- Closes the underside of a transformer's clamping frame and keeps the lower edge of the sheet stack together.
- Datum: centre of the core's underside. The core is 48 mm (x) by 24 mm (y), and its lower yoke is 8 mm high.
- Four frame tabs fold beneath the plate at x = ±20.5 to ±23.5 mm and press it up against the core. Their bends have a 1 mm inside radius and start at the stack's faces.
- The frame's own lips grip the stack's faces from x = ±20.5 mm outward.
- The stack may be slightly over 24 mm until it is squeezed; the plate has to go on without force.
- Under 1.5 mm of height is available between core and tabs.
- Indoor air; must conduct to the frame.
- 100,000 a year.

The tabs hold only the ends, so the plate has to carry between them and also grip the 41 mm of yoke that the frame's lips leave free. DC01 sheet of 1 mm, stamped in a progressive die and zinc plated, does both and conducts to the frame.

Two lips turn up along the long sides. They are 40 mm long and so end 0.5 mm short of the frame's lips. They cover 2.8 mm of the yoke's faces, well below its 8 mm. They are formed with 0.4 mm of play a side, so the plate goes on freely. A press then leans them in by about 11° until their edges bear on the stack.

Beyond the lips the plate runs on flat to the full 48 mm, to lie on the tabs. These ends are only 22 mm wide, which keeps them out of the tabs' inside bends. Free corners are rounded, 2 mm on the lips and 1 mm on the ends.

The part in CadQuery (millimetres):

```python
"""Base plate. The origin is the centre of its underside, 1 mm below the core's underside."""

from math import asin, cos, degrees, radians, sin
import cadquery as cq

CORE_W = 48
STACK = 24
SHEET = 1
BEND_R = SHEET / 2
PLAY = 0.4  # a side, to slide the plate on; then the core's edges seat in the bends, and all lips are pressed shut on the stack
BITE = 0.03  # of each lip's edge into the squeezed stack
WEB_Y = STACK / 2 + PLAY - BEND_R
TAB_R = SHEET
PLATE_W = STACK - 2 * TAB_R
PLATE_R = 1
PLATE_LIP_L = 40
PLATE_LIP_H = 3.8
PLATE_LIP_R = 2


def lip_lean(length, shut):
    """Degrees past square at which the edge of a lip of this straight length bears on the stack."""
    return degrees(asin((PLAY + BITE) / length)) if shut else 0


def lip_section(length, shut):
    """Half a web, with its outside on the y axis, and its lip toward +z."""
    lean = lip_lean(length, shut)
    outer_r = BEND_R + SHEET
    bend_end = (
        WEB_Y + outer_r * cos(radians(lean)),
        outer_r + outer_r * sin(radians(lean)),
    )
    return (
        cq.Workplane("YZ")
        .lineTo(WEB_Y, 0)
        .tangentArcPoint(bend_end, relative=False)
        .polarLine(length, 90 + lean)
        .polarLine(SHEET, 180 + lean)
        .polarLine(length, 270 + lean)
        .tangentArcPoint((WEB_Y, SHEET), relative=False)
        .lineTo(0, SHEET)
        .close()
    )


shut = True

# Its lips grip the lower yoke
plate = (
    lip_section(PLATE_LIP_H - SHEET - BEND_R, shut)
    .extrude(PLATE_LIP_L / 2, both=True)
    .mirror("XZ", union=True)
)
plate = plate.edges("not |X").edges(">Z").fillet(PLATE_LIP_R)

# Ends that lie on the clamp's tabs
ends = (
    cq.Workplane("XY")
    .box(CORE_W, PLATE_W, SHEET, centered=(True, True, False))
    .edges("|Z")
    .fillet(PLATE_R)
)

result = plate.union(ends)
```
